Five tendons close the digits of a prosthetic hand. Each is tied to a square pin on the back of the forearm, and each pin must be adjustable on its own. This part holds all five.

- Pins: 5.5 mm square, 25.5 mm long, each drawn rearward by a 2.9 × 19 mm tapping screw with a 5.5 mm head
- As set, the pins' noses stand 8 to 12 mm ahead of the groove's closed end; at least 2.5 mm of draw must remain
- Seat: a dovetail groove in a flat deck, 13.0 mm wide at the top, undercut by 32° between upright lands to 15.5 mm at the floor, 3.2 mm deep, closed in front, entered from behind
- Measured rearward from the closed end: a stud 1.6 mm wide at 7.5 to 11.5 mm; a clip 4.8 mm wide reaches forward to 4.4 mm and spreads by 0.5 mm a side round the stud; the clip's shoulder is at 23.9 mm
- Pull: 111 N forward in all; if one digit is blocked, most of it on one pin
- 40 needed a year

I let the groove's closed end take the pull, so the block needs no fastener of its own; each tension screw carries only its own tendon's pull. The foot is a dovetail along practically the whole 24 mm length, 12.6 mm wide at the top. A gap 5.2 to 6.4 mm wide down its middle passes the stud and clip. What is left bears on about 18 mm² in front: 111 / 18 = 6 MPa, easy for PLA. With all of it on an outer pin, 18.8 mm off the middle, one side of the foot bears alone: 111 / 9 = 12 MPa, still easy. That side bears about 4.9 mm off the middle, so the flanks then keep the block from turning with about 111 × (18.8 − 4.9) / 21.7 = 71 N at each end.

Above it sits a body 49 mm wide and 9 mm high with five 5.9 mm square bores at 9.4 mm pitch. That leaves 3.5 mm between bores and clears the screw heads. The 3.6 mm rear wall carries the heads and has 3.3 mm clearance holes. The bores' pointed ends thin it to 1.8 mm at these holes and 2.6 mm at the heads' edges; all the pull on one head shears it there at 111 / (π × 5.5 × 2.6) = 2.5 MPa, which it stands. The bore's depth leaves the rearmost pin 2.9 mm to draw.

It prints standing on its front face, with bores and dovetail upright. Each bore would then end in a flat ceiling, so I close it with a 45° pyramid that needs no support. The foot's heel tapers, which keeps its rear corners from bearing on the groove's lips.

The part in CadQuery (millimetres):

```python
"""Tensioner block. Five square bores, which end in pyramids so that they print upright without support.

The origin is on the wrist axis, x forward and z up: the groove's closed end is at x = -39, the deck's face at z = 22.
"""

from math import radians, tan
import cadquery as cq

PLAY = 0.4
LEAD_IN = 0.4
FINGERS = {"index": "medium", "middle": "long", "ring": "medium", "little": "short"}
DIGITS = {"thumb": "medium", **FINGERS}
DECK_TOP = 22
DOVETAIL_W = 12.6
DOVETAIL_DEPTH = 2.8
DOVETAIL_ANGLE = 32
DOVETAIL_LAND = 0.4
BLOCK_REAR, BLOCK_L, BLOCK_W, BLOCK_H, BLOCK_R = -63, 24, 49, 9, 2.5
BLOCK_FRONT = BLOCK_REAR + BLOCK_L
BLOCK_WALL, BLOCK_FOOT_L, FOOT_HEEL = 3.6, BLOCK_L - LEAD_IN, 1.5  # the heel tapers, so that the foot's rear corners don't bear
FOOT_GAP = [(BLOCK_REAR, 6.4), (-62, 5.2), (-56, 5.2), (-52, 6.4), (BLOCK_FRONT, 6.4)]  # x, width: it passes the stud, and lets the clip spread round it
TENSION_Z = DECK_TOP + BLOCK_H / 2
TENSION_PITCH = 9.4
TENSION_PIN_W = 5.5
PILOT_D = 2.3
CLEAR_D = 3.3
LANE = {name: k - 2 for k, name in enumerate(DIGITS)}


def dovetail(stations, floor=0, above=0):
    """A dovetail under the deck's face, through stations (x, growth of each flank); upright lands blunt its edges."""
    top, foot = DECK_TOP - DOVETAIL_LAND, DECK_TOP - DOVETAIL_DEPTH + DOVETAIL_LAND
    spread = (top - foot) * tan(radians(DOVETAIL_ANGLE))
    sections = []
    for x, grow in stations:
        half = DOVETAIL_W / 2 + grow
        flank = [(half + spread, DECK_TOP - DOVETAIL_DEPTH - floor), (half + spread, foot), (half, top), (half, DECK_TOP + above)]
        outline = flank + [(-y, z) for y, z in flank[::-1]]
        sections.append(cq.Wire.makePolygon([cq.Vector(x, y, z) for y, z in outline], close=True))
    return cq.Workplane(obj=cq.Solid.makeLoft(sections, True))


bore, floor, heel = TENSION_PIN_W + PLAY, BLOCK_REAR + BLOCK_WALL, BLOCK_FRONT - BLOCK_FOOT_L
stations = ((floor - (bore - PILOT_D) / 2, PILOT_D), (floor, bore), (BLOCK_FRONT - LEAD_IN, bore), (BLOCK_FRONT, bore + 2 * LEAD_IN))

block = (
    cq.Workplane("XY", origin=(BLOCK_REAR, 0, TENSION_Z))
    .box(BLOCK_L, BLOCK_W, BLOCK_H, centered=(False, True, True))
    .edges("|X")
    .fillet(BLOCK_R)
    .faces("<X")
    .edges()
    .chamfer(LEAD_IN)
)
block = block.union(dovetail([(heel, -LEAD_IN), (heel + FOOT_HEEL, 0), (BLOCK_FRONT - LEAD_IN, 0), (BLOCK_FRONT, -LEAD_IN)]))

gap = (
    cq.Workplane("XY", origin=(0, 0, DECK_TOP))
    .polyline([(x, -width / 2) for x, width in FOOT_GAP] + [(x, width / 2) for x, width in FOOT_GAP[::-1]])
    .close()
    .extrude(-DOVETAIL_DEPTH)
)
block = block.cut(gap)

squares = [cq.Workplane("YZ", origin=(x, 0, TENSION_Z)).rect(size, size).val() for x, size in stations]
pocket = cq.Workplane(obj=cq.Solid.makeLoft(squares, True))
for lane in LANE.values():
    block = block.cut(pocket.translate((0, lane * TENSION_PITCH, 0)))

rear = cq.Plane(origin=(BLOCK_REAR, 0, TENSION_Z), xDir=(0, 1, 0), normal=(-1, 0, 0))
block = (
    block.copyWorkplane(cq.Workplane(rear))
    .pushPoints([(lane * TENSION_PITCH, 0) for lane in LANE.values()])
    .cskHole(CLEAR_D, CLEAR_D + 0.6, 90, depth=BLOCK_WALL + 1)
)

result = block
```
